- This part closes the lower end of a vacuum interrupter, between its copper terminal and its ceramic tube.
- Datum: the terminal's shoulder, z = 0, positive into the tube.
- Terminal: a Ø60 plug passes up through the part; the shoulder around it reaches Ø66.
- Tube end: a soft copper ring faces down at z = 7.5 mm, flat from Ø77.4 to Ø86.5. Inside the flat, a bead stands 0.8 mm toward this part and locates it.
- A sheet shield with a Ø72.6 brim is brazed against the inside of the floor and needs centring.
- Loads: 0.1 MPa of outside air, up to 350 N through the terminal. The contact force bypasses this part.
- The terminal carries 1,250 A at 50 Hz; all joints are brazed near 780 °C.
- 20,000 a year.

A shallow cup does the whole job: the floor seals on the terminal and the rim on the ring. It is drawn from 1.21 mm 304L, which is vacuum-tight and, being non-magnetic, is heated little by the alternating field around the terminal. Nickel plating lets the filler wet it.

The load is small: 350/(π × 66 × 1.21) = 1.4 MPa of shear at the shoulder's edge. Bending governs. From there to the middle of the wall is 6.4 mm, so a strip of floor 1 mm wide, held at the wall only, bears 350/(π × 66) × 6.4 + 0.1 × 6.4²/2 = 12.9 N·mm. That gives 6 × 12.9/1.21² = 53 MPa, against a yield strength of about 170 MPa for annealed 304L.

The hole is Ø60.22, pierced after drawing, so the floor overlaps the shoulder by 2.9 mm. The outside is Ø80 and the inside Ø77.6, which fits around the ring's bead. The rim is ground flat at 7.5 mm, because a drawn edge is too uneven for a vacuum braze.

The inner corner radius is 2.4 mm and leaves the floor flat to Ø72.7. That radius centres the shield's Ø72.6 brim without any extra feature.

CAD program (build123d, mm):

```python
"""Fixed cap."""

from build123d import *

DRAW_RADIUS = 2.5
SHEET_PLAY = 0.22
CAP_D = 80
FIXED_CAP_H = 7.5
CAP_T = 1.21
PLUG_D = 60


def round_sheet(middle, t):
    """A round shell of sheet, from its middle line."""
    with BuildPart() as shell:
        with BuildSketch(Plane.XZ):
            trace(middle.line, t)
        revolve(axis=Axis.Z)
    return shell.part


def plain_cup(d, h, t):
    with BuildLine() as middle:
        FilletPolyline((0, t / 2), ((d - t) / 2, t / 2), ((d - t) / 2, h), radius=DRAW_RADIUS * t)
    return round_sheet(middle, t)


cup = plain_cup(CAP_D, FIXED_CAP_H, CAP_T)
d = PLUG_D + SHEET_PLAY

with BuildPart() as piece:
    add(cup)
    Hole(d / 2)

result = piece.part
```
